A belt and a carriage run up and down inside the suit's left upright, right beside the wearer's arm. Design the removable half of its casing. Datum: x outward from the suit's mid-plane, y rearward from the upright's front, z up from its foot.

The fixed half is a sheet at x 260, with a front flange that reaches out to x 269.5. The casing is 680 high, and end blocks fill x 260 to 289.5, y 0.7 to 99.3, with 2.9 mm tapping screws at y 20 and 80, z 5 and 675. Two pillars end at x 289.5 with M3 threads at y 28, z 52 and 585. The carriage's 9 mm neck travels through the front, centred on x 275, and no finger may follow it. At y 50, z 630 a 20 mm hub and its shaft stick out to x 296.5. A round cap covers them, held by three M3 screws on a 46 mm circle, one of them straight above the shaft. Knocks only. Twenty a year.

The cover only keeps fingers and dirt out, so 0.5 mm of 5052-H32 is enough, with end blocks and pillars backing it. One laser blank with two bends makes the front, side and rear, and the whole mechanism lies open once it is off.

The front flange stops at x 280.5. That leaves 1 mm beside the carriage's neck and gives half of an 11 mm slot. Left open, the slot wouldn't keep fingers out: it is narrower than the standard 12 mm test finger, but a slim finger enters, and ISO 13857 asks for 100 mm between a slot of 10 to 12 mm and moving parts, where the belt runs 33 mm behind this one and the neck in it. So a folding bellows with stiffened folds goes behind the slot, from the neck to each end block; it shuts out the dirt too. Held only at its ends, it would give way to a finger, so a 1 mm aluminium angle is bonded into the cover, from z 12 to 668. Its lip backs the folds at y 11 and ends level with the front flange, at x 280.5, which leaves the neck its 1 mm.

Two things are asked of the neighbours' designers. The fixed half needs the same angle, with its lip ending at x 269.5. The carriage needs the bellows, 25 mm wide and 10 mm deep; one of 20 mm could slip 4 mm sideways between the angles, and then only 0.5 mm of it would lie behind the cover's flange. Its lower part works hardest, between 444 and 61 mm: 32 folds open to 14 mm each and shut to under 2. Its end plates reach back to y 20, across the pockets in the end blocks. Until both are fitted, a finger can still enter, and the lift mustn't run.

The rear flange reaches in to x 260.3, just short of the fixed half, so the two sheets don't fight.

All screws go into the side face, where a driver reaches them: four at the ends, two at the pillars. A 38 mm hole passes the hub with 9 mm all round, and three 3.4 mm holes hold the cap over it. The bends have a 0.6 mm inside radius and keep the long thin edges straight.

CAD program (build123d, mm):

```python
"""Left upright cover."""

from functools import cache
from math import acos, cos, radians, sin, tan
from build123d import *

CLEAR = {3: 3.4, 4: 4.5, 5: 5.5, 6: 6.6, 8: 8.4}
UPRIGHT_IN, UPRIGHT_OUT, UPRIGHT_DEEP, UPRIGHT_HIGH = 260, 290, 100, 680
COVER_T = 0.5
END_HIGH = 10
END_SCREW_Y = (20, 80)
CAP_PCD = 46
SHAFT_Y = 50
SHAFT_Z = 630
CARRIAGE_NECK = 9
ARM_SLOT = CARRIAGE_NECK + 2  # in the upright's front; a slim finger enters until the bellows and both angles are fitted
LIP_T, LIP_Y, LIP_LEG, LIP_FOOT = 1, 11, 10, 12  # the angle that backs the bellows; it stays clear of the bellows' end plates
PILLAR_Y = 28
PILLAR_Z = (52, 585)
ARM_X = 275
PX = (1, 0, 0)
PZ = (0, 0, 1)
ORIGIN = (0, 0, 0)
DOWN = (Align.CENTER, Align.CENTER, Align.MAX)
CUT = Mode.SUBTRACT


def spot(origin=ORIGIN, z=PZ, x=None):
    """A place at origin whose Z axis points along z."""
    return Location(Plane(origin, x_dir=x, z_dir=z))


def polar(r, angle):
    return r * cos(radians(angle)), r * sin(radians(angle))


def ring(pcd, count, start=0, z=0, centre=(0, 0)):
    """Points on a bolt circle."""
    return [(centre[0] + x, centre[1] + y, z) for x, y in (polar(pcd / 2, start + 360 * k / count) for k in range(count))]


def corner(before, at, after, r):
    """Start, middle and end of the arc that rounds a corner."""
    a, b = (before - at).normalized(), (after - at).normalized()
    half = acos(a.dot(b)) / 2
    return at + a * (r / tan(half)), at + (a + b).normalized() * (r / sin(half) - r), at + b * (r / tan(half))


def drill(points, normal, d, deep):
    with Locations(*[spot(p, normal) for p in points]):
        Cylinder(d / 2, deep, align=DOWN, mode=CUT)


def straights(points, t):
    """The flat stretches of a bent strip, as pairs of points on its middle line."""
    flat = [Vector(p[0], p[1]) for p in points]
    ends = [flat[0]]
    for k in range(1, len(flat) - 1):
        ends += corner(flat[k - 1], flat[k], flat[k + 1], points[k][2] + t / 2)[::2]
    ends.append(flat[-1])
    return list(zip(ends[::2], ends[1::2]))


def folded(points, t):
    """The section of a bent sheet or strap, in the open sketch."""
    edges, tips = [], []
    for side in (t / 2, -t / 2):
        runs = [(a + n, b + n) for a, b in straights(points, t) for n in [Vector(PZ).cross(b - a).normalized() * side]]
        edges += [Edge.make_line(a, b) for a, b in runs]
        edges += [Edge.make_tangent_arc(b, b - a, c) for (a, b), (c, _) in zip(runs, runs[1:])]
        tips.append((runs[0][0], runs[-1][1]))
    face = Face(Wire.combine([*edges, *[Edge.make_line(a, b) for a, b in zip(*tips)]])[0])
    add(face if face.normal_at().Z > 0 else -face)


UPRIGHT_COVER = [(ARM_X + ARM_SLOT / 2, COVER_T / 2), (UPRIGHT_OUT - COVER_T / 2, COVER_T / 2, 0.6), (UPRIGHT_OUT - COVER_T / 2, UPRIGHT_DEEP - COVER_T / 2, 0.6), (UPRIGHT_IN + 0.3, UPRIGHT_DEEP - COVER_T / 2)]
COVER_LIP = [(ARM_X + ARM_SLOT / 2, LIP_Y + LIP_T / 2), (UPRIGHT_OUT - COVER_T - LIP_T / 2, LIP_Y + LIP_T / 2, 1), (UPRIGHT_OUT - COVER_T - LIP_T / 2, LIP_Y + LIP_T - LIP_LEG)]
END_SCREWS = [(y, z) for y in END_SCREW_Y for z in (END_HIGH / 2, UPRIGHT_HIGH - END_HIGH / 2)]


@cache
def make_left_upright_cover():
    with BuildPart() as cover:
        with BuildSketch():
            folded(UPRIGHT_COVER, COVER_T)
        extrude(amount=UPRIGHT_HIGH)
        with BuildSketch(Plane.XY.offset(LIP_FOOT)):  # a separate angle, bonded to the side face
            folded(COVER_LIP, LIP_T)
        extrude(amount=UPRIGHT_HIGH - 2 * LIP_FOOT)
        screws = END_SCREWS + [(PILLAR_Y, z) for z in PILLAR_Z] + [p[:2] for p in ring(CAP_PCD, 3, 90, centre=(SHAFT_Y, SHAFT_Z))]
        drill([(UPRIGHT_OUT, y, z) for y, z in screws], PX, CLEAR[3], COVER_T)
        drill([(UPRIGHT_OUT, SHAFT_Y, SHAFT_Z)], PX, 38, COVER_T)
    return cover.part


result = make_left_upright_cover()
```
